A torsion spring sits loose round a hinge pin and needs something to keep it centred. The pin is 4.97 mm across. The spring lies in a slot 15.6 mm wide in the arm that swings on the pin. Its coil is 11.2 mm inside with the arm out, and winds down to about 10.9 mm with the arm in. The spring must not bind or scrape on the steel pin. All this runs in seawater and oil at the tail of a pipe tool. We need ten a year.

A spring that rubs on whatever centres it loses force, so I choose acetal, which slides well on steel and needs no grease. Ten a year are simply turned from rod.

The outside is 10 mm. With the coil wound down to 10.9 mm that still leaves over 0.4 mm a side, so the spring can't lock on the bush, and it can't wander far either. The bore is 5.1 mm, free on the pin, so the bush can turn with the coil when the arm moves.

It is 15.4 mm long, 0.2 less than the slot. That supports the coil over its full length and lets bush and spring slip into the slot together before the pin goes through. Both outer edges have a 0.4 mm chamfer so that the spring slides on.

The part in CadQuery (millimetres):

```python
"""Spring bush."""

import cadquery as cq

HINGE_PIN = 5
ARM_SLOT = 15.6
BUSH_D = 10

bush = (
    cq.Workplane("XY")
    .cylinder(ARM_SLOT - 0.2, BUSH_D / 2)
    .edges("%CIRCLE")
    .chamfer(0.4)
    .faces(">Z")
    .workplane(origin=(0, 0, 0))
    .hole(HINGE_PIN + 0.1)
)

result = bush
```
